Forty a year are needed of a leg for the corners of a small indoor walking robot. It swings on a fixed pivot, a 4.95 mm journal 1.4 mm long between two 9 mm faces, with the ground contact 45 mm below that pivot and an M3 screw clamped through it 37 mm above, all in one line. A link on that screw drives the leg from a plane up to 6.6 mm inboard. If the foot is caught, the pivot sees up to 72 N in the plane of the leg, which, taken square to the leg, means 32.5 N at the foot and 39.5 N at the screw.

A flat lever is enough, so I laser-cut it from 1.2 mm half-hard C260 brass, yield 360 MPa, and make both holes in one jig. Brass runs well on an oiled journal, and 1.2 mm leaves 0.2 mm of end play.

The caught foot bends the leg most at the pivot: 32.5 N × 45 mm = 1.46 N m. A plain 6 mm strip with the 5 mm reamed hole through it would see about 480 MPa and bend. I swell it there to 8.5 mm, which brings the stress to 127 MPa. The worst section is then the plain strip beside the swelling, at 188 MPa. The offset link also twists the upper half; together that is about 260 MPa. Where the link pulls along the leg it also bends it sideways, so a jam needs a test.

The top hole is 3.2 mm, for a screw clamped fast. Sideways, about 7 N at the foot bends the leg.

The model, in build123d:

```python
"""End leg, lying flat: the fixed pivot is at the origin, the foot toward -X and the clamped screw toward +X."""

from build123d import *

LEG_ARM = 37  # post to top joint of an end leg
MIDDLE_ARM = 39  # crank pin to top joint of a middle leg
SHIN = 45  # pivot to foot, all six legs
FRONT_LINK = 63
REAR_LINK = 61
ROCKER = 24
LEG_END = 7.5  # what a strip stands out past its end hole
MIDDLE_END = 6
LINK_END = 6.5
ROCKER_END = 4.5
STRIP_W = 6
STRIP_T = 1.2  # strong in its plane; a side knock of 7 to 9 N bends a leg or a long link
CLAMP_HOLE = 3.2  # where a joint's screw is nutted fast to a strip
PIVOT_HOLE = 5  # reamed, where a strip runs on a bush
EYE_D = 7  # a strip swells round each pivot hole, between the washers
KNEE_D = 8.5  # the eye in the middle of a leg, where it is bent most
EYE_BLEND = 1
STRIPS = {"End leg": (SHIN, LEG_ARM + LEG_END, LEG_ARM, CLAMP_HOLE),
          "Middle leg": (SHIN, MIDDLE_ARM + MIDDLE_END, MIDDLE_ARM, PIVOT_HOLE),
          "Front link": (LINK_END, FRONT_LINK + LINK_END, FRONT_LINK, PIVOT_HOLE),
          "Rear link": (LINK_END, REAR_LINK + LINK_END, REAR_LINK, PIVOT_HOLE),
          "Rocker": (ROCKER_END, ROCKER + ROCKER_END, ROCKER, CLAMP_HOLE)}


def strip(behind, beyond, pitch, second_hole, first_eye=EYE_D):
    with BuildPart() as bar:
        with BuildSketch() as outline:
            with Locations(((beyond - behind) / 2, 0)):
                Rectangle(behind + beyond, STRIP_W)
            Circle(first_eye / 2)
            if second_hole == PIVOT_HOLE:
                with Locations((pitch, 0)):
                    Circle(EYE_D / 2)
            fillet(outline.vertices().sort_by(Axis.X)[2:-2], EYE_BLEND)
        extrude(amount=STRIP_T)
        Hole(PIVOT_HOLE / 2)
        with Locations((pitch, 0)):
            Hole(second_hole / 2)
    return bar.part


result = strip(*STRIPS['End leg'], first_eye=KNEE_D)
```
